The robot's top cover is a low pyramid of 1.5 mm painted aluminium sheet, and its slopes meet in open seams. We need a piece to tie the two slopes together behind each front seam.

The side slope falls at 45 degrees and the front one at 34, so their faces turn through 54.1 degrees at the seam, which is 102 mm long. Each slope has two 4.1 mm holes for 4 mm blind rivets with a grip of 1 to 3 mm. The holes lie 12 mm from the line where the inner faces meet and 41 mm apart, centred 43 mm from the seam's upper end.

Loads are a hand leaning on the corner and knocks in transport. It gets sun and wash water. Make 300 a year; left and right should be the same piece.

A bent strip behind the seam does this without welding thin painted sheet. It is laser-cut from 1.5 mm 5052-H32, which together with the cover makes 3 mm, the most that the rivets grip. Paint on the four faces adds about 0.3 mm, so the joint is 3.3 mm thick, 0.3 mm more than they grip. So 4 x 8 mm rivets with a grip of 3 to 5 mm take their place, and fit the same holes. This joint has to be tested with them. One bend of 54.1 degrees with a 2 mm inside radius matches the slopes.

Each leg is 20 mm wide and the piece is 57 mm long. That leaves 8 mm, two rivet diameters, from every hole's centre to the nearest edges. The hole pattern is symmetrical about the middle, so one piece serves left and right.

It is powder coated all over, with no masking. The coat closes a hole by about 0.16 mm, so the holes are cut at 4.3 mm and still pass a 4 mm rivet.

The model, in FreeCAD:

```python
"""Front corner."""

import math
import FreeCAD as App
import Part
from FreeCAD import Vector

X = Vector(1, 0, 0)
COATED_RIVET_HOLE = 4.3  # in brackets that are powder coated all over, which closes it by 0.16
THIN = 1.5
SHEET = 2
RADIUS = 2  # inside bend radius
FRAME_TOP = 242
GUARD_Z = FRAME_TOP + SHEET
COVER_Z, COVER_X, COVER_FOOT = 295, 255, 329
COVER_DROP = COVER_Z - GUARD_Z - THIN * math.cos(math.radians(45))
HIP_RIVETS, HIP_OFFSET, HIP_LEG = (0.22, 0.62), 12, 20  # shares of the hip's length, distance from it


def strip(angle):
    """The section of a bent strip: one face runs through the origin, and the metal lies below it."""
    bend = math.radians(angle)
    outer = RADIUS + THIN
    setback = outer * math.tan(bend / 2)
    centre = Vector(0, -setback, -outer)
    along = Vector(0, math.cos(bend), -math.sin(bend))
    normal = Vector(0, math.sin(bend), math.cos(bend))
    middle = Vector(0, math.sin(bend / 2), math.cos(bend / 2))

    start = Vector(0, -HIP_LEG, 0)
    start_inner = Vector(0, -HIP_LEG, -THIN)
    end = along * HIP_LEG
    end_inner = end - normal * THIN
    outer_1, outer_2 = Vector(0, -setback, 0), centre + normal * outer
    inner_1, inner_2 = Vector(0, -setback, -THIN), centre + normal * RADIUS

    edges = [
        Part.LineSegment(start, outer_1).toShape(),
        Part.Arc(outer_1, centre + middle * outer, outer_2).toShape(),
        Part.LineSegment(outer_2, end).toShape(),
        Part.LineSegment(end, end_inner).toShape(),
        Part.LineSegment(end_inner, inner_2).toShape(),
        Part.Arc(inner_2, centre + middle * RADIUS, inner_1).toShape(),
        Part.LineSegment(inner_1, start_inner).toShape(),
        Part.LineSegment(start_inner, start).toShape(),
    ]
    return Part.Face(Part.Wire(edges))


def end_slope():
    """The angle of the cover's slope at the front, in radians."""
    return math.atan2(COVER_DROP, COVER_FOOT - COVER_X)


def hip():
    """A front corner of the cover: the angle between the slopes, the rivets' pitch."""
    line = Vector(COVER_FOOT - COVER_X, COVER_DROP, -COVER_DROP)
    a = Vector(0, 1, 1)
    b = Vector(math.sin(end_slope()), 0, math.cos(end_slope()))
    return math.degrees(a.getAngle(b)), round(line.Length * (HIP_RIVETS[1] - HIP_RIVETS[0]))


def hip_rivets(angle, pitch):
    """Holes for the rivets on the outer faces of a corner bracket: 4 x 8 mm, grip 3 to 5 mm, as the painted joint is 3.3 mm thick."""
    holes = []
    for turn, y in ((0, -HIP_OFFSET), (-angle, HIP_OFFSET)):
        for s in (-1, 1):
            hole = Part.makeCylinder(COATED_RIVET_HOLE / 2, 4 * THIN, Vector(s * pitch / 2, y, -2 * THIN))
            hole.rotate(Vector(0, 0, 0), X, turn)
            holes.append(hole)
    return holes


def make_front_corner():
    angle, pitch = hip()
    half = pitch / 2 + 8
    section = strip(angle)
    section.translate(X * -half)
    bracket = section.extrude(X * (2 * half))
    return bracket.cut(hip_rivets(angle, pitch))


result = make_front_corner()
Part.show(result)
```
